In a robot's wrist a mitre gear must drive the hollow crank of a reducer, with 61 N m at peak and at up to 1,200 rpm, in oil. The crank is the only support. Distances are from the point where the gears' axes meet. The gear's hub lies from 33 to 55 and has a 30 mm bore, splined up to 44 (module 0.8, 35 teeth) and plain from there; it needs a 0.5 mm shim, 37 outside, at each end, and must be held both ways. Its teeth push with about 2,500 N at 25.5. The crank has a 45 mm internal spline (module 0.8, 54 teeth) from 63 to 106, and beyond each end of it a recess 50 mm wide and 4 deep. 200 shafts are needed a year.

Two splines and a shoulder between them settle this shaft. A collar 48 mm thick, from 55.5 to 63 mm, fits inside the crank's 50 mm recess; the gear's rear shim rests on one side of it and the crank's spline on the other. Snap rings close both ends, so gear and crank are each held between shoulder and ring.

The shaft is 79.5 mm long and ends 3 mm past each ring's face, which at the crank's end is still inside the recess. Both seats are ground 0.02 mm oversize, because the splines centre on their tips and any play would show in the gear mesh.

The weakest place is the 26 mm neck where the cutter runs out behind the gear's spline. There the tooth force bends with 2,500 N x 27.5 mm = 69 N m, or 40 MPa; the twist raises that to about 50. 42CrMo4, turned, splined and ground between centres, needs no case at that stress. The splines are shaped, not hobbed: at the end of the gear's spline a 50 mm hob would reach 21 mm on at the collar's height, and the collar is only 11.5 mm away.

The part in build123d (millimetres):

```python
"""A5 stub shaft."""

import math
from dataclasses import dataclass, replace
from build123d import *

@dataclass(frozen=True, eq=False)
class Holes:
    """Like holes that start on a plane, whose normal points at the drill."""
    plane: Plane
    spots: list
    d: float
    depth: float
    kind: str = "drill"  # drill, tap or ream
    blind: bool = False
    sink: tuple = None  # counterbore or spot face: diameter, height above the plane

    @property
    def places(self):
        return [self.plane.location * Pos(*spot) for spot in self.spots]


@dataclass(frozen=True, eq=False)
class Seat:
    """A round face, bore or spigot, cut down to its plane. A fit has a finishing cut and a lead-in."""
    plane: Plane
    d: float
    depth: float
    island: float = 0
    fit: bool = False
    root: float = 0  # radius at the island's foot


@dataclass(frozen=True, eq=False)
class Scallops:
    """Seats for screw heads behind a round flange. A disc cutter of diameter d goes in from outside to each spot."""
    plane: Plane
    spots: list
    d: float
    depth: float


@dataclass(frozen=True, eq=False)
class Land:
    """An oblong face or pocket, cut down to its plane."""
    plane: Plane
    length: float
    width: float
    depth: float
    corner: float = 11


class Rim(Land):
    """An oblong that is left standing in its block."""


@dataclass(frozen=True)
class Gear:
    """Involute teeth, of a gear or a spline."""
    module: float
    teeth: int
    width: float = 0
    shift: float = 0
    backlash: float = 0.08  # after honing

    @property
    def r(self):
        return self.module * self.teeth / 2

    @property
    def tip(self):
        return round(self.r + self.module * (1 + self.shift), 6)

    @property
    def root(self):
        return self.tip - 2.25 * self.module

    @property
    def bore(self):
        """Of a spline's hub, before it is broached."""
        return round(2 * self.tip - 3 * self.module, 6)


@dataclass(frozen=True, eq=False)
class Shaft:
    """A shaft along z, from start through (diameter, end) steps. A way is 1 or -1 along z."""
    start: float
    steps: list
    splines: list  # spline, where the neck for its cutter begins, and the way to the end that it runs to
    rings: list  # size of a snap ring, the face that it holds, and the way from that face
    keys: list = ()  # diameter, key, middle
    gears: list = ()  # gear, start
    bore: float = 0

    @property
    def end(self):
        return self.steps[-1][1]


@dataclass(frozen=True)
class Key:
    """DIN 6885, with the depths of its ways in shaft and hub."""
    width: float
    height: float
    length: float
    in_shaft: float
    in_hub: float
    form: str = "A"  # B has square ends, and bears on its whole length

    @property
    def seat(self):
        return self.length if self.form == "A" else self.length + self.width + 3


@dataclass(frozen=True)
class Bearing:
    name: str
    bore: float
    d: float
    width: float


@dataclass(frozen=True)
class Motor:
    name: str
    flange: float
    body: float
    length: float
    pilot: float
    circle: float
    screw: int
    shaft: float
    shaft_length: float
    centre_thread: int
    key: Key
    rated: float
    peak: float
    kg: float
    socket: int  # the thread of its power socket


@dataclass(frozen=True, eq=False)
class Reducer:
    """A cycloidal reducer. Its output face lies on z = 0, and the motor is toward +z."""
    name: str
    limit: int  # N m, for starting and stopping
    d: float
    pilot: float
    face: float
    flange: tuple
    length: float
    discs: tuple
    bore: float
    case_spots: list
    case_screw: int
    carrier_spots: list
    carrier_screw: int
    pins: int
    pin_circle: float
    pin_d: float
    throw: float
    dowel: int  # one clocks the case, and one the carrier
    dowel_r: float  # on the carrier
    sun: Gear = None  # none: one eccentric in the middle, and no spur stage
    planet: Gear = None
    tapped: str = ""  # the part whose holes are threaded
    ports: tuple = ()  # for oil, in the rim of the case: angle, height

    @property
    def ratio(self):
        return 1 + self.pins * self.planet.teeth / self.sun.teeth if self.sun else 1 - self.pins


X, Y, Z = Vector(1, 0, 0), Vector(0, 1, 0), Vector(0, 0, 1)


def facing(normal, x=0, y=0, z=0, turn=0):
    plane = Plane((x, y, z), x_dir=Y if abs(normal.X) > 0.9 else X, z_dir=normal)
    return Plane(plane.location * Rot(0, 0, turn))


def polar(r, angle):
    return r * math.cos(math.radians(angle)), r * math.sin(math.radians(angle))


def ring(circle, count, first=0):
    return [polar(circle / 2, first + k * 360 / count) for k in range(count)]


def pair(pitch):
    return [(-pitch / 2, 0), (pitch / 2, 0)]


def corners(length, width):
    return [(u * length / 2, v * width / 2) for u, v in ((1, 1), (-1, 1), (-1, -1), (1, -1))]


PITCH = {3: 0.5, 4: 0.7, 5: 0.8, 6: 1, 8: 1.25, 10: 1.5, 12: 1.75, 14: 1.5, 16: 2, 18: 1.5, 20: 2.5, 23: 1, 24: 3}  # M14, M18 and M23 are the fine threads of plugs
SNAP_RINGS = {15: (14.4, 1.2, 1.75), 20: (19.2, 1.2, 1.75), 30: (29, 1.5, 2.3), 45: (44, 1.5, 2.3)}  # flat wire, type SW: groove, thickness, width
RING_END = 3  # a shaft ends so far past the face that its ring holds
SHIM = 0.5
FLOAT_SHIM = 1
LEAD = 0.6  # lead-in chamfer
PRESS = 0.02  # shafts that are pressed in are so much over size
K5 = 0.011  # and ground shafts, in bearings and keyed hubs, so much
SLIP = 0.04  # pins, spigots and pilots that slide in are so much under size
H5 = 0.005
END_PLAY = 0.1
KEY_5 = Key(5, 5, 12, 3, 2.3, "B")
KEY_6 = Key(6, 6, 25, 3.5, 2.8)
SPLINE_15, SPLINE_19, SPLINE_30, SPLINE_45 = (Gear(0.8, teeth, shift=shift, backlash=0.03) for teeth, shift in ((16, 0.375), (22, 0), (35, 0.25), (54, 0.125)))  # centred on their tips
B6002 = Bearing("6002", 15, 32, 9)
B6004 = Bearing("6004", 20, 42, 12)
B6906 = Bearing("6906", 30, 47, 9)
B6909 = Bearing("6909", 45, 68, 12)
FLANGE_X = 215
WRIST_MOTOR = Motor("AC servo motor 400 V 2 kW, 8 N m and 5.7 A at rest, up to 4500 rpm, with 24 V brake and resolver", 130, 126, 235, 110, 145, 8, 20, 40, 6, KEY_6, 8, 18, 10, 23)
ROLL_REDUCER = Reducer("hollow cycloidal reducer 190, front flange", 1950, 190, 156, 136, (6, 22), 58, (16, 40), 45, ring(172, 12, 15), 8,
                       ring(108, 10, 18), 10, 40, 144, 5, 1, 8, 54)
BEND_REDUCER = replace(ROLL_REDUCER, name="hollow cycloidal reducer 190, rear flange", flange=(34, 50))
FLANGE_REDUCER = replace(ROLL_REDUCER, name="hollow cycloidal reducer 190, tapped output", carrier_spots=ring(108, 12, 15), carrier_screw=8, pins=60, throw=0.7, tapped="carrier")
CRANK_SPLINE = (11, 54)
WRIST_PINION, WRIST_WHEEL = Gear(2, 20, 18), Gear(2, 68, 18)
A6_PINION, A6_WHEEL = Gear(1.5, 65, 12), Gear(1.5, 69, 12)
A5_MITRE_BACK, A6_MITRE_BACK = 55, 28  # mounting distances
A5_MITRE_FRONT, A6_MITRE_FRONT = 33, 16  # from the apex to the hub
A5_MITRE_RING, A6_MITRE_RING = A5_MITRE_FRONT - SHIM, A6_MITRE_FRONT - SHIM
CROSS_X = A6_PINION.r + A6_WHEEL.r  # the second cross shaft, from A5
A4_TUBE = (45, 33)
A5_TUBE = (30, 20)
A6_SHAFT = 15
PLATE_X, HOUSING_X, A4_X = -750, -665, -195  # rear of the gear plate, rear of the housing, output face of A4
WEB_X = HOUSING_X + 52
TONGUE = 52
TUBE_BEARING_X = -A5_MITRE_BACK - SHIM  # the front of the bearing that locates the A5 tube
COVER_Z = 98
A6_X = FLANGE_X - 16
HOB_NECK = 9  # run-out of a spline's cutter; beside a collar it is a shaping cutter
PLATE_SPIGOT = 20
PLATE_SEAT = PLATE_X + PLATE_SPIGOT
A5_WHEEL_X, A4_WHEEL_X, A6_WHEEL_Z = HOUSING_X + 3, HOUSING_X + 25, COVER_Z + 1
A5_HUB_X, A6_HUB_Z = HOUSING_X - B6909.width, COVER_Z - 12  # the ends of the hubs on which these wheels run
PINION_X = PLATE_SEAT - 45  # rear ends of the wrist's pinion shafts
THRUST_WASHER = (28, 1)  # one at each end of the A5 tube locates the A6 shaft


def turned(profile, plane=Plane.XY):
    """A solid of revolution about the plane's normal, from (radius, height) points."""
    outline = Face(Wire.make_polygon([(r, 0, z) for r, z in profile]))
    return plane * Solid.revolve(outline, 360, Axis.Z)


def rod(d, z0, z1, plane=Plane.XY, at=(0, 0)):
    return Solid.make_cylinder(d / 2, z1 - z0, Plane(plane.location * Pos(*at, z0)))


def outline(points, corner=0):
    face = Face(Wire.make_polygon(points))
    return face.fillet_2d(corner, face.vertices()) if corner else face


def oblong(length, width, corner=0):
    return outline(corners(length, width), corner)


def hull(circles):
    """The outline of a belt round (x, y, radius) circles, which are listed anticlockwise."""
    if len(circles) == 1:
        return Face(Wire.make_circle(circles[0][2], Plane((*circles[0][:2], 0))))
    after = circles[1:] + circles[:1]
    ways = [math.atan2(b[1] - a[1], b[0] - a[0]) - math.acos((a[2] - b[2]) / math.dist(a[:2], b[:2])) for a, b in zip(circles, after)]
    touch = lambda c, way: (c[0] + c[2] * math.cos(way), c[1] + c[2] * math.sin(way))
    edges = []
    for k, (a, b) in enumerate(zip(circles, after)):
        middle = ways[k - 1] + (ways[k] - ways[k - 1]) % math.tau / 2
        edges += [Edge.make_three_point_arc(touch(a, ways[k - 1]), touch(a, middle), touch(a, ways[k])), Edge.make_line(touch(a, ways[k]), touch(b, ways[k]))]
    return Face(Wire(edges))


def slab(face, z0, z1, plane=Plane.XY):
    return plane * Solid.extrude(Pos(0, 0, z0) * face, (0, 0, z1 - z0))


def hole_profile(holes):
    r, depth = holes.d / 2, holes.depth
    mouth = [(holes.sink[0] / 2, 0), (holes.sink[0] / 2, holes.sink[1]), (0, holes.sink[1])] if holes.sink else [(0, 0)]
    if not holes.blind or holes.d > 25:
        return [(0, -depth), (r, -depth), (r, 0), *mouth]
    core, run_out = (r - PITCH[holes.d] / 2, 2 * PITCH[holes.d]) if holes.kind == "tap" else (r - 0.1, 1) if holes.kind == "ream" else (r, 0)
    step = [(core, -depth), (r, -depth)] if run_out else []
    return [(0, -depth - run_out - core * math.tan(math.radians(20))), (core, -depth - run_out), *step, (r, 0), *mouth]


def seat_profile(seat):
    r, island, depth, lead = seat.d / 2, seat.island / 2, seat.depth, LEAD * seat.fit
    if island:
        return [(island, 0), (r, 0), (r, depth), (island - lead, depth), *[(island, depth - lead)] * seat.fit]
    return [(0, 0), (r, 0), *[(r, depth - lead)] * seat.fit, (r + lead, depth), (0, depth)]


def cutters(cut):
    """The metal that a machined feature takes away."""
    if isinstance(cut, Holes):
        return [turned(hole_profile(cut), Plane(place)) for place in cut.places]
    if isinstance(cut, Scallops):
        return [rod(cut.d, 0, cut.depth, cut.plane, spot) for spot in cut.spots]
    if isinstance(cut, Seat):
        room = turned(seat_profile(cut))
        foot = room.edges().filter_by(GeomType.CIRCLE).group_by(Axis.Z)[0].sort_by(SortBy.RADIUS)[:1]
        return [cut.plane * (room.fillet(cut.root, foot) if cut.root else room)]
    face = oblong(cut.length, cut.width, cut.corner)
    return [slab(oblong(2 * cut.length, 2 * cut.width).cut(face).face() if isinstance(cut, Rim) else face, 0, cut.depth, cut.plane)]


def remove(*solids):
    add(solids, mode=Mode.SUBTRACT)


def machine(*cuts):
    """Cuts faces, seats and wide holes into the part that is being built, then all other holes."""
    for cut in cuts:
        if not isinstance(cut, Holes) or cut.d > 25:
            remove(*cutters(cut))
    if holes := [solid for cut in cuts if isinstance(cut, Holes) and cut.d <= 25 for solid in cutters(cut)]:
        remove(*holes)


def stepped(bore, *steps, start=0):
    """The profile of (diameter, end) steps with lead-ins at both ends, round a plain bore."""
    points, z = [], start
    for d, end in steps:
        points, z = points + [(d / 2, z), (d / 2, end)], end
    (r0, z0), (r1, z1) = points[0], points[-1]
    inside = [(bore / 2 + LEAD, z1), (bore / 2, z1 - LEAD), (bore / 2, z0 + LEAD), (bore / 2 + LEAD, z0)] if bore else [(0, z1), (0, z0)]
    return [(r0 - LEAD, z0), (r0, z0 + LEAD), *points[1:-1], (r1, z1 - LEAD), (r1 - LEAD, z1), *inside]


def half_section(profile):
    return Plane.XZ * outline(profile)


def half_tooth(gear, r):
    """The angle from the middle of a tooth to its flank, at a radius."""
    base = gear.r * math.cos(math.radians(20))
    involute = lambda r: math.tan(math.acos(min(base / r, 1))) - math.acos(min(base / r, 1))
    thickness = gear.module * (math.pi / 2 + 2 * gear.shift * math.tan(math.radians(20))) - gear.backlash
    return math.degrees(thickness / (2 * gear.r) + involute(gear.r) - involute(r))


def toothed(gear, tip):
    """The outline of involute teeth, the first on +x."""
    root, low, half = gear.root, max(gear.r * math.cos(math.radians(20)), gear.root), lambda r: half_tooth(gear, r)
    edges, pitch = [], 360 / gear.teeth
    for a in (k * pitch for k in range(gear.teeth)):
        for side in (-1, 1):
            edges.append(Edge.make_three_point_arc(*[polar(r, a + side * half(r)) for r in (low, (2 * low + tip) / 3, tip)]))
            if low > root:
                edges.append(Edge.make_line(polar(root, a + side * half(low)), polar(low, a + side * half(low))))
        edges.append(Edge.make_three_point_arc(polar(tip, a - half(tip)), polar(tip, a), polar(tip, a + half(tip))))
        edges.append(Edge.make_three_point_arc(polar(root, a + half(low)), polar(root, a + pitch / 2), polar(root, a + pitch - half(low))))
    return Face(Wire(edges))


def hob(gear, start=0):
    """Cuts the gaps between the teeth into the blank that is being built."""
    gaps = Face(hull([(0, 0, gear.tip + 2)]).outer_wire(), [toothed(gear, gear.tip + 0.1).outer_wire()])
    extrude(Pos(0, 0, start) * gaps, gear.width, Z, mode=Mode.SUBTRACT)


def key_outline(key):
    return hull([(x, 0, key.width / 2) for x, _ in pair(key.seat - key.width)])


def key_floor(d, key, z):
    return facing(X, d / 2 - key.in_shaft, z=z, turn=90)


def key_seat(d, key, z):
    remove(slab(key_outline(key), 0, key.height + 2, key_floor(d, key, z)))


def pinion_shaft(wheel_x):
    steps = [(2 * SPLINE_19.tip - SLIP, PLATE_SEAT - RING_END), (B6004.bore + K5, HOUSING_X), (25, wheel_x), (2 * WRIST_PINION.tip, wheel_x + WRIST_PINION.width)]
    return Shaft(PINION_X, steps, [(SPLINE_19, PLATE_SEAT - RING_END, -1)], [(20, PLATE_SEAT, -1)], gears=[(WRIST_PINION, wheel_x)])


A4_CRANK, A5_CRANK, A6_CRANK = (sorted(face + way * z for z in CRANK_SPLINE) for face, way in ((A4_X, -1), (TONGUE, 1), (A6_X - CROSS_X, -1)))
A5_NECK, MITRE_KEY = A5_MITRE_BACK - 2, (A6_MITRE_FRONT + A6_MITRE_BACK) / 2
A6_RING_X = A5_HUB_X - RING_END - END_PLAY - THRUST_WASHER[1] - FLOAT_SHIM
SHAFTS = {
    "A4 pinion shaft": pinion_shaft(A4_WHEEL_X),
    "A5 pinion shaft": pinion_shaft(A5_WHEEL_X),
    "A4 tube": Shaft(A4_WHEEL_X - RING_END, [(A4_TUBE[0] + K5, A4_CRANK[1] + RING_END)], [(SPLINE_45, WEB_X, -1), (SPLINE_45, A4_CRANK[0], 1)],
                     [(45, A4_WHEEL_X, -1), (45, A4_CRANK[1], 1)], bore=A4_TUBE[1]),
    "A5 tube": Shaft(A5_HUB_X - RING_END, [(A5_TUBE[0] - SLIP, A5_WHEEL_X + WRIST_WHEEL.width), (A5_TUBE[0] + K5, RING_END - A5_MITRE_RING)],
                     [(SPLINE_30, A5_WHEEL_X + WRIST_WHEEL.width, -1), (SPLINE_30, -A5_NECK, 1)],
                     [(30, A5_HUB_X, -1), (30, TUBE_BEARING_X - B6906.width, -1), (30, -A5_MITRE_RING, 1)], bore=A5_TUBE[1]),
    "A6 shaft": Shaft(PLATE_X + WRIST_MOTOR.shaft_length + 1, [(A6_SHAFT - SLIP, A5_HUB_X - RING_END), (A6_SHAFT - H5, RING_END - A6_MITRE_RING)], [(SPLINE_15, A6_RING_X - RING_END, -1)],
                      [(15, A6_RING_X, -1), (15, -A6_MITRE_RING, 1)], [(A6_SHAFT, KEY_5, -MITRE_KEY)]),
    "Cross shaft": Shaft(A6_MITRE_RING - RING_END,
                         [(A6_SHAFT - H5, A6_MITRE_BACK + SHIM), (A6_SHAFT + K5, A6_MITRE_BACK + SHIM + B6002.width), (18, A6_HUB_Z), (A6_SHAFT - SLIP, A6_WHEEL_Z + A6_WHEEL.width + RING_END)],
                         [(SPLINE_15, A6_HUB_Z + 5, 1)], [(15, A6_MITRE_RING, -1), (15, A6_WHEEL_Z + A6_WHEEL.width, 1)], [(A6_SHAFT, KEY_5, MITRE_KEY)]),
    "A5 stub shaft": Shaft(A5_MITRE_RING - RING_END, [(A5_TUBE[0] + PRESS, A5_MITRE_BACK + SHIM), (48, A5_CRANK[0]), (BEND_REDUCER.bore + PRESS, A5_CRANK[1] + RING_END)],
                           [(SPLINE_30, A5_NECK, -1), (SPLINE_45, A5_CRANK[0], 1)], [(30, A5_MITRE_RING, -1), (45, A5_CRANK[1], 1)]),
    "A6 stub shaft": Shaft(A6_MITRE_RING - RING_END, [(A6_SHAFT - H5, A6_MITRE_BACK + SHIM), (21, 36), (47, A6_CRANK[0]), (FLANGE_REDUCER.bore + PRESS, A6_CRANK[1] + RING_END)],
                           [(SPLINE_45, A6_CRANK[0], 1)], [(15, A6_MITRE_RING, -1), (45, A6_CRANK[1], 1)], [(A6_SHAFT, KEY_5, MITRE_KEY)]),
}


def shaft_profile(shaft):
    """Its steps, with the necks and the rings' grooves."""
    grooves = [(math.floor(2 * spline.root), *sorted((z, z + way * HOB_NECK))) for spline, z, way in shaft.splines]
    grooves += [(SNAP_RINGS[d][0], *sorted((z, z + way * (SNAP_RINGS[d][1] + END_PLAY)))) for d, z, way in shaft.rings]
    size = lambda z: next((d for d, z0, z1 in grooves if z0 < z <= z1), next(d for d, end in shaft.steps if z <= end))
    ends = sorted({end for _, end in shaft.steps} | {z for _, *span in grooves for z in span})
    return stepped(0, *[(size(z), z) for z in ends], start=shaft.start)[:-2] + [(shaft.bore / 2, z) for z in (shaft.end, shaft.start)]


def shaft_teeth(shaft):
    """Its gears and splines, each with its start."""
    spans = [(spline, (z + HOB_NECK, shaft.end) if way > 0 else (shaft.start, z - HOB_NECK)) for spline, z, way in shaft.splines]
    return [*shaft.gears, *[(replace(spline, width=z1 - z0), z0) for spline, (z0, z1) in spans]]


def splined_shaft(shaft, *cuts):
    with BuildPart() as piece:
        revolve(half_section(shaft_profile(shaft)), Axis.Z)
        for seat in shaft.keys:
            key_seat(*seat)
        for teeth in shaft_teeth(shaft):
            hob(*teeth)
        machine(*cuts)
    return piece.part


result = splined_shaft(SHAFTS['A5 stub shaft'])
```
